We need 2,000 propellers a year that turn anticlockwise seen from above, for a quadcopter whose crews break them weekly. Each must lift 21 N at about 32,000 rpm for no more than 0.27 N m. It sits on a flat 11 mm seat with shallow grooves, over a 5 mm stud, and is clamped by a nut with an 11.8 mm flange; the stud's length calls for a hub 7 mm high. The motor's rim, 28.2 mm across, lies 1.3 mm below the seat. The nearest neighbouring axis is 140.8 mm away and carries a propeller of the same diameter.

A propeller that is broken weekly has to be cheap and tough, so I mould it in polycarbonate. Three blades reach 64.8 mm from the axis, which leaves 11 mm to the neighbour. The pitch is about 115 mm over most of the outer half, and the chord is widest, about 13 mm, between 22 and 32 mm from the axis. I estimate 0.24 N m for 21 N; thrust and torque are to be tested.

Pull is greatest at the root, so the blade is 3.1 mm thick there and thins to 1 mm at the tip. It meets the hub in a 1 mm fillet. The trailing edge is 0.6 mm, so that the mould still fills. Sections are stacked so that pull and thrust together pass through the middle of the root. The hub is 13.6 mm across with a 5.1 mm bore and 1 degree of draft toward the top. Under the blades, where only the lower half of the mould can reach, that slope would be an undercut of about 0.05 mm, so the wall there tapers 1 degree toward the seat instead. It keeps the hub's 13.6 mm at the seat and stands out slightly above it. That covers the foot of the fillet under the blade, and leaves a step of at most 0.16 mm at the mould's parting line. Six small cores from the top lighten its thick wall; one stands behind the middle of each root, where the pull passes on both sides of it.

CAD program (build123d, mm):

```python
"""Anticlockwise propeller."""

import functools
import math
from build123d import *

HUB_D, HUB_H, HUB_BORE, HUB_DRAFT, BLADES = 13.6, 7, 5.1, 1, 3
HUB_CORE_D, HUB_CORE_PCD, HUB_CORE_DEPTH, HUB_CORE_ANGLE = 1.6, 9.2, 4.5, 5  # one core behind the middle of each root, where the pull passes on both sides of it
BLADE_ROWS = [(3, -3.4, 2.3, 3.4, 3.6, 3.2), (8, -3.5, 1.6, 5.2, 5, 3.1), (14.5, -2.8, 0.4, 6.8, 6.9, 2.4), (22.5, -2.8, 0.2, 8.3, 7.5, 1.8), (31.5, -2.6, 0.8, 9, 7.2, 1.5),
              (42, -2.3, 1.6, 8.8, 6.4, 1.3), (52, -2.2, 2.3, 6.8, 5.5, 1.2), (60, -2.2, 3, 3.6, 4.8, 1.1), (64.8, -2.4, 3.4, 0.2, 4.1, 1)]
BLADE_EDGE, BLADE_CAMBER, ROOT_R = 0.6, 0.05, 1  # trailing edge and tip are as thin as polycarbonate fills
UNDER_BLADE = [(-5.4, 0), (-4.4, 1.8), (5.1, 4.7), (5.6, 0)]  # across, height: the hub's wall below the mould's parting line, which runs through the blade's root
UP = (Align.CENTER, Align.CENTER, Align.MIN)
DOWN = (Align.CENTER, Align.CENTER, Align.MAX)


def blade_point(row, along, lift=0):
    """A point of a blade's aerofoil: along runs from 0 at its round nose to 1 at the trailing edge; lift is 1 on its back, -1 on its face, 0 on the camber line."""
    r, y0, z0, y1, z1, thick = row
    chord = math.hypot(y1 - y0, z1 - z0)
    camber = 4 * BLADE_CAMBER * chord * along * (1 - along)
    half = math.sqrt(along) * (1.3 * (thick - BLADE_EDGE / 2) * (1 - along) + BLADE_EDGE / 2)  # thickest at a third of the chord
    return r, y1 + (y0 - y1) * along, z1 + (z0 - z1) * along + (camber + lift * half) * chord / (y1 - y0)


def blade_section(row):
    steps = [k / 4 for k in range(-4, 5)]
    points = [blade_point(row, s * s, math.copysign(1, s)) for s in steps]
    return Wire([Edge.make_spline(points, parameters=steps), Edge.make_line(points[-1], points[0])])


def wall_under_blade():
    """The hub's wall under one blade, which tapers toward the seat so that the lower half of the mould draws off."""
    below = Solid.make_loft([Wire.make_polygon([(x, y, z) for y, z in UNDER_BLADE]) for x in (HUB_D / 4, HUB_D)], ruled=True)
    return below & Solid.make_cone(HUB_D / 2, HUB_D / 2 + HUB_H * math.tan(math.radians(HUB_DRAFT)), HUB_H)


@functools.cache
def make_anticlockwise_propeller():
    with BuildPart() as propeller:
        Cone(HUB_D / 2, HUB_D / 2 - HUB_H * math.tan(math.radians(HUB_DRAFT)), HUB_H, align=UP)
        with PolarLocations(0, BLADES):
            add(Solid.make_loft([blade_section(row) for row in BLADE_ROWS]))
        fillet(propeller.faces().filter_by(GeomType.CONE).edges().filter_by(GeomType.BSPLINE), ROOT_R)
        with PolarLocations(0, BLADES):
            add(wall_under_blade())
        Hole(HUB_BORE / 2)  # for the standard M5 propeller shaft
        with Locations((0, 0, HUB_H)), PolarLocations(HUB_CORE_PCD / 2, 2 * BLADES, HUB_CORE_ANGLE):
            Cone(HUB_CORE_D / 2 - 0.1, HUB_CORE_D / 2, HUB_CORE_DEPTH, align=DOWN, mode=Mode.SUBTRACT)
    return propeller.part


result = make_anticlockwise_propeller()
```
